Inside a sealed probe, the battery plugs in by being pushed down a metal bay. This part holds the two spring contacts at the bottom of that bay and insulates them from it.

Datum is the bay's flat floor, on the bay's axis. The bay is 33 mm in diameter. One contact stands on the axis and the other 8 mm to one side. Their barrels are 1.95 mm in diameter and 4.5 mm long, under a flange 3 mm across. The flange's underside must be 5 mm from the floor, facing the battery. Wires leave the rear of both contacts through a 13 mm duct in the floor, centred 5.5 mm off axis on the same side as the outer contact.

The battery's rim, 29.2 to 32.6 mm in diameter, rests on the part and is held there by a rubber ring. The supply is 7.4 V and the space is dry. Make 40 a year.

This is an insulator with two accurate holes, so a plain disc is enough. ABS insulates, machines cleanly and takes glue, which holds both the pins and the disc. At 40 a year it is turned from rod, and the holes are drilled and reamed to 2 mm.

The disc is 32.9 mm in diameter, which leaves 0.1 mm in the bay and keeps the contacts on the battery's axis. It is 5 mm thick, as the flange height asks. The 4.5 mm barrels then end 0.5 mm below the rear face, so they do not touch the metal floor. The battery's rim lands on solid plastic outside both contacts.

The rear edge has a 0.8 mm chamfer to clear the corner of the bay. The disc has no key, so it is turned until both holes lie over the wire duct before the glue sets.

CAD program (CadQuery, mm):

```python
"""Contact disc. z = 0 is the face toward the battery; the face at z = 5 lies on the bay's floor."""

import cadquery as cq

BAY_D = 33
CONTACT_T = 5
CONTACT_D = 2
CONTACT_YS = (0, -8)


part = (
    cq.Workplane("XY")
    .circle((BAY_D - 0.1) / 2)
    .extrude(CONTACT_T)
    .faces("<Z")
    .edges()
    .chamfer(0.3)
    .faces(">Z")
    .edges()
    .chamfer(0.8)
    .faces(">Z")
    .workplane(origin=(0, 0, CONTACT_T))
    .pushPoints([(0, y) for y in CONTACT_YS])
    .hole(CONTACT_D)
)

result = part
```
